Lifting propeller for a toy drone, turning clockwise seen from above; 200,000 a year. Datum: the motor's lower face on the shaft's axis, down positive.
- Shaft: 1.0 mm steel, pointing down, end at 5.0 with a 0.15 mm chamfer. A 2.4 mm bush stands out to 0.4.
- Claws round the shaft leave a 5 mm opening down to 0.9.
- A guard's outer edge passes 32.3 mm from the axis at its nearest, with its underside 1.3 mm above the datum. It can bend down and touch the blades.
- Needed: about 0.3 N upward at 23,000 rpm, for no more than 1.4 N·mm. From rest the motor gives up to 3.3 N·mm.
- It is pushed on by hand with up to 10 N, must stay on in flight and be replaceable.
- It will hit walls, furniture and fingers.

At 60 mm across, the blades stay 2.3 mm inside the guard's outer edge and use nearly all the disc there is. Their plane lies 3.7 mm below the motor, which leaves more than 4 mm under the guard.

The blade angle falls from 28 degrees at the root to 8 at the tip, since the tip moves fastest. The width peaks at 8.1 mm, 18 mm out. The sections are cambered aerofoils with a 0.25 mm trailing edge, thin for the air but still mouldable. I estimate 0.295 N for 1.36 N·mm; a thrust stand has to confirm it.

Polypropylene bends on a knock where a stiffer plastic might snap. The tips move at 72 m/s below the guard, where a square 0.25 mm leading edge could cut a finger. So the leading edge is 0.5 mm thick or more and fully rounded, and the 0.8 mm tip is rounded off over its last 0.4 mm. The blades can still hurt, so the instructions must keep fingers away from them. The thicker edge may also take more torque, and the estimate leaves only 0.04 N·mm, so the thrust stand must try the blades with that edge.

The hub is 3.8 mm thick, so it turns inside the 5 mm opening. Its bore is 1.02 mm wide to guide the shaft, and 0.98 mm over the lowest 0.8 mm to grip it. It is closed below, so lift seats the hub on the shaft's end and doesn't pull it off.

A bore of 0.98 mm all the way would grip too hard to be pushed on with 10 N. With 1,300 MPa for polypropylene, 0.02 mm of interference presses with about 17 MPa; over 3.75 mm of shaft and at a friction of 0.25 that takes about 50 N. Past the shaft's chamfer the lowest 0.8 mm grips over 0.65 mm, which takes about 9 N and holds about 4 N·mm when new, against 1.4 at full speed and up to 3.3 from rest. The core pin's last hundredth has to be set by push-on and slip tests on the first mouldings, also after the plastic has relaxed. If the hub then slips below 3.3 N·mm, the drone's controller must bring the motors up gradually.

CAD program (build123d, mm):

```python
"""Propeller CW. z runs up from the blades' plane, which lies 3.7 mm below the motor's lower face."""

import functools
import math
from build123d import *

RIB_DRAFT = 0.6
PROP_D = 60
PROP_HUB_D, PROP_HUB_UP, PROP_HUB_DOWN, PROP_BORE, PROP_BORE_L = 3.8, 2.9, 2.6, 0.98, 4.2
PROP_GUIDE_D, PROP_GRIP_L = 1.02, 0.8  # the bore grips only at its closed end, so that it can be pushed on by hand
BLADE_CAMBER = 0.05
AEROFOIL = ((-1, 0.28), (-0.8, 0.68), (-0.4, 0.93), (0.4, 1), (0.85, 0.87), (1, 0.65))  # from the trailing edge to the leading one's round: place on the chord, share of the thickness
BLADE = (  # radius, width in plan, blade angle, thickness
    (1, 2.6, 28, 1.5), (4, 3.6, 28, 1.3), (8, 5.6, 25, 1.1), (13, 7.3, 18, 1), (18, 8.1, 14, 0.9),
    (23, 7.9, 11, 0.9), (27, 7, 9, 0.9), (29, 5.5, 8, 0.9),
    (PROP_D / 2 - 0.4, 4.3, 8, 0.8), (PROP_D / 2 - 0.2, 3.8, 8, 0.7), (PROP_D / 2 - 0.05, 3.2, 8, 0.4), (PROP_D / 2, 2.6, 8, 0.1))  # these round off the tip


def tan(angle):
    return math.tan(math.radians(angle))


def peg(d, z0, z1, at=(0, 0), draft=RIB_DRAFT):
    """A round boss or core pin of diameter d at z0, which narrows toward z1."""
    height = abs(z1 - z0)
    plane = Plane((*at, z0), z_dir=(0, 0, z1 - z0))
    return Solid.make_cone(d / 2, d / 2 - height * tan(draft), height, plane) if draft else Solid.make_cylinder(d / 2, height, plane)


def around(shape, angles=(0, 90, 180, 270)):
    return [shape.rotate(Axis.Z, angle) for angle in angles]


def blade_line(radius, width, angle, thickness=0.0, side=0, hand=1):
    """The blade's back (side = 1), face (-1) or camber line (0) at one radius, from the trailing edge to the leading one's round."""
    nose = AEROFOIL[-1][1] * thickness / 2  # the round's radius, which the width includes
    across = lambda along: along * width / 2 - (1 + along) * nose / 2
    height = lambda along, share: across(along) * tan(angle) + BLADE_CAMBER * width * (1 - along**2) + side * share * thickness / 2
    places = [along for along, _ in AEROFOIL]
    return Edge.make_spline([Vector(radius, hand * across(along), height(along, share)) for along, share in AEROFOIL], parameters=places)


@functools.cache
def make_propeller_ccw():
    sections = []
    for row in BLADE:
        back, face = blade_line(*row, side=1), blade_line(*row, side=-1)
        # The leading edge is fully rounded, to spare fingers
        nose = (back @ 1 + face @ 1) / 2 + Vector(0, (back @ 1 - face @ 1).length / 2, 0)
        sections.append(Wire([back, Edge.make_three_point_arc(back @ 1, nose, face @ 1), face, Edge.make_line(face @ 0, back @ 0)]))
    with BuildPart() as propeller:
        add(peg(PROP_HUB_D, 0, PROP_HUB_UP, draft=0))
        add(peg(PROP_HUB_D, 0, -PROP_HUB_DOWN, draft=0))
        fillet(propeller.edges().sort_by(Axis.Z)[0], 0.8)
        add(around(Solid.make_loft(sections), (0, 180)))
        # Bore for the 1 mm motor shaft, on whose end the lift seats it
        add(peg(PROP_BORE, PROP_HUB_UP, PROP_HUB_UP - PROP_BORE_L, draft=0), mode=Mode.SUBTRACT)
        add(peg(PROP_GUIDE_D, PROP_HUB_UP, PROP_HUB_UP - PROP_BORE_L + PROP_GRIP_L, draft=0), mode=Mode.SUBTRACT)
        add(peg(PROP_BORE + 0.6, PROP_HUB_UP, PROP_HUB_UP - 0.5, draft=45), mode=Mode.SUBTRACT)
    return propeller.part


with BuildPart() as propeller:
    mirror(make_propeller_ccw(), about=Plane.XZ)

result = propeller.part
```
